The rear ball bearing of a servo motor locates the shaft. Its outer ring, 35 mm across, sits in a bracket against a shoulder behind it. This part holds the ring there from the front.

Requirements, measured from the bearing's front face:
- The bracket's boss ends 0.2 mm behind that face.
- Three M3 countersunk screws come through the bracket from behind, on a 41 mm circle at 120°, and reach 3 mm in front of the face.
- The bearing's inner ring, 21.4 mm across, turns and must stay free.
- The shaft may pull forward with 147 N.
- The rotor turns 4 mm in front of the face.
- On assembly the part enters a 49.2 mm bore.
- 100,000 a year.

The screws arrive from behind and nobody can reach a nut in front, so the part must carry the threads itself. A flat ring stamped from 3 mm DC01 does this: 3 mm gives six turns of M3 thread, and the screws end flush with its front. That leaves 1 mm to the rotor. Zinc plating protects it.

The outside diameter is 48.5 mm, which passes the 49.2 mm bore with 0.35 mm all round and leaves 2.25 mm of metal outside each thread. The 27 mm bore overlaps the bearing's outer ring and stays 2.8 mm clear of the inner one. Because the bearing stands 0.2 mm proud of the boss, the ring clamps the bearing and not the bracket. Each screw carries only 49 N of the shaft's pull.

The model, in OpenSCAD:

```openscad
// Retainer. Holds the rear bearing's outer ring against its shoulder

$fn = 96;

SHOULDER_BORE = 27;
RETAINER_D = 48.5;
RETAINER_T = 3;
RETAINER_CIRCLE = 41;
RETAINER_SCREWS = 3;
SCREW_HOLE_D = 3;

linear_extrude(RETAINER_T)
    difference() {
        circle(d = RETAINER_D);
        circle(d = SHOULDER_BORE);
        for (k = [0 : RETAINER_SCREWS - 1])
            rotate(360 / RETAINER_SCREWS * k)
                translate([RETAINER_CIRCLE / 2, 0])
                    circle(d = SCREW_HOLE_D);
    }
```
